Each elbow of a small dancing figure is worked by a fixed guide on the torso. Design that guide, one piece for both sides if possible.

- Datum: the shoulder post, 3.3 mm across. The guide points outward and 23° up, held by a notch 5.25 mm wide that starts at the post.
- Room along the post: 1.45 mm, between the notch's floor and the upper arm.
- The elbow is 18.9 mm from the post. It swings from 3 to 15° above horizontal on the left, 15 to 36° on the right. Its pin has a head 3 mm across, which reaches back into the guide's layer, to 0.95 mm from the notch's floor.
- Each forearm has a tail 7.1 mm long, set 115° from the forearm's own direction, with a 1.8 mm pin that reaches right through the guide's layer.
- Wanted: the forearm turns about three times as far as the upper arm and never nears dead centre.
- Load on the pin: about 9 N if a child holds the hand at full wind.
- Greased, indoors, partly in sight. 600,000 a year.

A pin slides here for the toy's whole life, so I mould the link in acetal, coloured like the body because its end shows.

It is a flat bar 1.3 mm thick and 5.2 mm wide. The notch stops it turning and the post locates it through a 3.4 mm hole. The bar ends 17.1 mm from the post, which leaves 0.3 mm to the head of the elbow's pin when the right arm passes in line with it.

The slot is 1.95 mm wide and crosses the centreline 13.4 mm from the post. If it ran along the bar, the left tail would stand at 66° to it at the bottom of the swing, only 24° from dead centre, where the tail is square to the slot. Tilting the slot by 16° brings the 66° down to 45°.

The second link is turned round to the other side in its own plane, not mirrored. The slot then lies at 7° on the left and 39° on the right, so one mould gives a low wave on one arm and a high one on the other.

The pin enters from the front, so the slot's lead-in is on that face. The back edges are rounded by 0.3 mm.

The part in FreeCAD (millimetres):

```python
"""Arm link.

The post's axis is z, which points forward, and the bar is drawn along x. The notch's floor is at z = 5.05.
"""

import math
import FreeCAD as App
import Part
from FreeCAD import Vector

FINE_PLAY = 0.15
LOCATE = 0.1
POST_D = 3.3
LINK_LAYER = (5.1, 6.4)
TAIL_PIN_D = 1.8
LINK_L = 14.5
LINK_W = 5.2
LINK_SLOT, LINK_SLOT_TILT, LINK_SLOT_ENDS = 13.4, -16.0, (-2.7, 1.35)  # the tilt keeps both tails 40 degrees off dead centre


def polar(r, angle, about=(0, 0)):
    return about[0] + r * math.cos(math.radians(angle)), about[1] + r * math.sin(math.radians(angle))


def hole(d, z0, z1, lead):
    """A hole with a lead-in at its mouth."""
    mouth = Part.makeCone(d / 2 + lead * 0.6, d / 2, lead, Vector(0, 0, z0))
    return mouth.fuse(Part.makeCylinder(d / 2, z1 - z0 - lead, Vector(0, 0, z0 + lead)))


def bar(a, r, b, z):
    """Two round ends and the tangents between them."""
    way = math.degrees(math.atan2(b[1] - a[1], b[0] - a[0]))
    a0, a_mid, a1 = (Vector(*polar(r, way + turn, a), z) for turn in (90, 180, 270))
    b0, b_mid, b1 = (Vector(*polar(r, way + turn, b), z) for turn in (-90, 0, 90))
    return Part.Wire([Part.Arc(a0, a_mid, a1).toShape(), Part.LineSegment(a1, b0).toShape(),
                      Part.Arc(b0, b_mid, b1).toShape(), Part.LineSegment(b1, a0).toShape()])


def pin_slot(a, b, d, z0, z1):
    """A slot for a pin of that diameter, with a lead-in at its mouth."""
    r = (d + FINE_PLAY) / 2
    slot = Part.Face(bar(a, r, b, z0)).extrude(Vector(0, 0, z1 - z0))
    narrow = r + 0.15 - 0.25 * math.tan(math.radians(37))
    mouth = Part.makeLoft([bar(a, narrow, b, z1 - 0.25), bar(a, r + 0.15, b, z1)], True, True)
    return slot.fuse(mouth)


def make_arm_link():
    z0, z1 = LINK_LAYER
    link = Part.Face(bar((0, 0), LINK_W / 2, (LINK_L, 0), z0)).extrude(Vector(0, 0, z1 - z0))
    link = link.makeFillet(0.3, [e for e in link.Edges if abs(e.CenterOfMass.z - z0) < 1e-3])
    a, b = (polar(s, LINK_SLOT_TILT, (LINK_SLOT, 0)) for s in LINK_SLOT_ENDS)
    link = link.cut(pin_slot(a, b, TAIL_PIN_D, z0, z1))
    link = link.cut(hole(POST_D + LOCATE, z0, z1, 0.2))
    return link.removeSplitter()


result = make_arm_link()
Part.show(result)
```
